A small motor drives the hollow input of a joint reducer from one side. This gear sits on that input.

- Reducer input: end 34 mm across, bore 21 mm, with six M3 threads, 4.5 mm deep, on a 27.5 mm circle.
- A wiring tube of 18.94 mm passes through the middle and must not be touched.
- Motor pinion: 12 teeth, module 0.6, 20 degrees, profile shift +0.3, at 27.8 mm centres. The ratio is to be 6.67 to 1.
- Torque on this gear: 0.47 N m steady, 1.16 N m peak, both ways, at 800 rpm.
- Room: 50.5 mm diameter. Along the axis, from 3 mm behind the input's end face to 3 mm beyond it.
- Runs in grease in a closed case.
- 30 a year.

The ratio asks for 80 teeth. At module 0.6 they measure 49.2 mm over the tips, which leaves 0.65 mm all round in the case. The pinion's shift already accounts for the wider centres, so these teeth are cut without any.

The peak torque puts 1.16 / 0.024 = 48 N on a tooth. Over a 5 mm face that is light, so 42CrMo4 can be turned and hobbed as supplied, with no hardening that could distort the ring. Blackening and grease keep off rust.

To save length, the gear wraps round the input instead of standing on its end. A recess 34 mm wide and 2.5 mm deep centres it there, and a 2.5 mm floor remains for the screws. Three countersunk M3 screws are enough: at peak they share 84 N. Their heads lie flush, clear of the case wall. The 20 mm bore stays 0.5 mm off the wiring tube.

The part in CadQuery (millimetres):

```python
"""Input gear. The end face of the reducer's input lies at z = -31.5 and looks toward -z; the reducer is on the +z side."""

import math
import cadquery as cq

CLEAR = {2: 2.4, 3: 3.4, 4: 4.5, 5: 5.5}
SUNK_HEAD = {3: (6.72, 2), 4: (8.96, 2.5)}  # ISO 10642
LEAD_IN = 0.5
INPUT_D = 34
INPUT_Z = -31.5
INPUT_PCD = 27.5
JOINT_MODULE = 0.6
GEAR_TEETH = 80
BACKLASH = 0.06
GEAR_Z = (-34, -29)
GEAR_BORE = 20


def toothed(module, teeth, z):
    """The section of a 20 degree involute gear at height z, with a tooth on +x."""
    pressure, pitch = math.radians(20), module * teeth / 2
    base, tip, root = pitch * math.cos(pressure), pitch + module, pitch - module * 1.25
    thick = math.pi * pitch / teeth - BACKLASH
    start = max(base, root)
    middle = (start + tip) / 2

    def point(tooth, r, side):
        roll = math.acos(min(base / r, 1))
        half = thick / pitch / 2 + math.tan(pressure) - pressure - math.tan(roll) + roll
        angle = 2 * math.pi * tooth / teeth + side * half
        return r * math.cos(angle), r * math.sin(angle)

    section = cq.Workplane("XY", origin=(0, 0, z)).moveTo(*point(0, root, -1))
    for k in range(teeth):
        if k > 0:
            section = section.lineTo(*point(k, root, -1))
        if start > root:
            section = section.lineTo(*point(k, start, -1))
        section = (
            section.threePointArc(point(k, middle, -1), point(k, tip, -1))
            .threePointArc(point(k, tip, 0), point(k, tip, 1))
            .threePointArc(point(k, middle, 1), point(k, start, 1))
        )
        if start > root:
            section = section.lineTo(*point(k, root, 1))
    return section.close()


bore = (
    cq.Workplane("XZ")
    .polyline([
        (0, GEAR_Z[0]),
        (0, GEAR_Z[1]),
        (INPUT_D / 2 + LEAD_IN, GEAR_Z[1]),
        (INPUT_D / 2, GEAR_Z[1] - LEAD_IN),
        (INPUT_D / 2, INPUT_Z),
        (GEAR_BORE / 2, INPUT_Z),
        (GEAR_BORE / 2, GEAR_Z[0]),
    ])
    .close()
    .revolve(360, (0, 0), (0, 1))
)

gear = (
    toothed(JOINT_MODULE, GEAR_TEETH, GEAR_Z[0])
    .extrude(GEAR_Z[1] - GEAR_Z[0])
    .cut(bore)
    .faces("<Z")
    .workplane(origin=(0, 0, GEAR_Z[0]))
    .polarArray(INPUT_PCD / 2, 0, 360, 3)
    .cskHole(CLEAR[3], SUNK_HEAD[3][0], 90)
)

result = gear
```
